Each arm of a posable toy-robot camera turns on one of these, 200,000 a year. It passes through the torso's wall and must let a hand turn the arm through 284°, then hold it in any pose. Along the shoulder's axis, measured from the robot's centre plane, the torso has a 7.24 mm hole from 25.6 to 28.4 mm. Further in, a 1.6 mm plate centred at 20.6 mm has a 6.8 mm bore, where a 5 x 1 mm O-ring is to rub. The torso splits through this axis, so the part can be laid in. The arm also closes round it in halves, with a ball-shaped seat of 5.1 mm radius centred at 29.6 mm and a slot 5.6 mm wide and 3 mm thick that runs down to a 1.7 mm screw, 35 mm out and 7.8 mm below the axis. Someone may lift the robot by its fist: 10 N, 50 mm from the axis.

Because torso and arm both close round it, the hub can have heads at both ends and needs no fastener in the torso. A 10 mm flange inside and the 10 mm ball outside trap the wall, with a few tenths of play.

The peg is 7 mm, which leaves 0.12 mm all round. A pull of 10 N at 50 mm bends it with 500 / 33 = 15 MPa. Acetal carries that and slides on the torso without grease.

The O-ring sits in a groove 5.2 mm in diameter. The 6.8 mm bore leaves 0.8 mm for its 1 mm cord, so it is squeezed by a fifth, and that gives the friction. The lips beside it are 6.2 mm, clear of the bore.

On the arm's side, a tab 3 mm thick fills the slot, and the arm's screw passes through it, so the hub can't spin in the arm.

It is injection moulded, with a slide that leaves a hole of about 2.4 mm in the peg and so thins its wall to 2.3 mm. The shape is symmetrical front to back, so one part fits both shoulders.

The model, in FreeCAD:

```python
"""Shoulder hub."""

import math

import FreeCAD as App
import Part
from FreeCAD import Vector

SMALL_SCREW = dict(d=1.7, head=3.2, pilot=1.35, clear=2.0, boss=3.7, well=3.8, tube=5.8)
SHOULDER_X = 28.4
HUB_R, HUB_X = 5, 29.6
HUB_PEG_D, HUB_FLANGE_D, HUB_FLANGE_X = 7, 10, (23.9, 25.5)
O_RING_X = 20.6
GROOVE_D, GROOVE_W, GROOVE_LIP_D = 5.2, 1.3, 6.2
TAB_ROOT, TAB_W, TAB_T = (32.8, -3.4), 5.4, 3
ARM_SCREWS = [(35, -7.8), (38.5, -28.3)]

X_AXIS, Y_AXIS = Vector(1, 0, 0), Vector(0, 1, 0)

x, z = ARM_SCREWS[0]
near, far, face = O_RING_X - GROOVE_W / 2, O_RING_X + GROOVE_W / 2, SHOULDER_X + 0.2
start, lip, peg = near - 1.1, GROOVE_LIP_D / 2, HUB_PEG_D / 2
points = [(HUB_X + HUB_R, 0), (HUB_X + 2.5, 0), (HUB_X + 2.5, 1.1), (start, 1.25), (start, lip - 0.5), (start + 0.5, lip), (near, lip), (near, GROOVE_D / 2),
          (far, GROOVE_D / 2), (far, lip), (HUB_FLANGE_X[0], lip), (HUB_FLANGE_X[0], HUB_FLANGE_D / 2), (HUB_FLANGE_X[1] - 0.5, HUB_FLANGE_D / 2),
          (HUB_FLANGE_X[1], HUB_FLANGE_D / 2 - 0.5), (HUB_FLANGE_X[1], peg), (face, peg), (face, HUB_R), (HUB_X, HUB_R)]
outline = Part.makePolygon([Vector(px, 0, pz) for px, pz in points])
middle = HUB_R * math.sqrt(0.5)
dome = Part.Arc(Vector(HUB_X, 0, HUB_R), Vector(HUB_X + middle, 0, middle), Vector(HUB_X + HUB_R, 0, 0)).toShape()
hub = Part.Face(Part.Wire(outline.Edges + [dome])).revolve(Vector(0, 0, 0), X_AXIS, 360)

# the tab that the upper arm's screw clamps
root = Vector(TAB_ROOT[0], -TAB_T / 2, TAB_ROOT[1])
tip = Vector(x, -TAB_T / 2, z)
along = (tip - root).normalize() * (TAB_W / 2)
side = along.cross(Y_AXIS)
slot = Part.Wire([
    Part.LineSegment(root + side, tip + side).toShape(),
    Part.Arc(tip + side, tip + along, tip - side).toShape(),
    Part.LineSegment(tip - side, root - side).toShape(),
    Part.Arc(root - side, root - along, root + side).toShape(),
])
tab = Part.Face(slot).extrude(Y_AXIS * TAB_T)
tab = tab.cut(Part.makeCylinder(SMALL_SCREW["clear"] / 2, TAB_T + 2, Vector(x, -TAB_T / 2 - 1, z), Y_AXIS))
hub = hub.fuse(tab).removeSplitter()

hub = hub.cut(Part.makeCone(1.13, 1.1, 2.5, Vector(HUB_X, 0, 0), X_AXIS))

result = hub
Part.show(result)
```
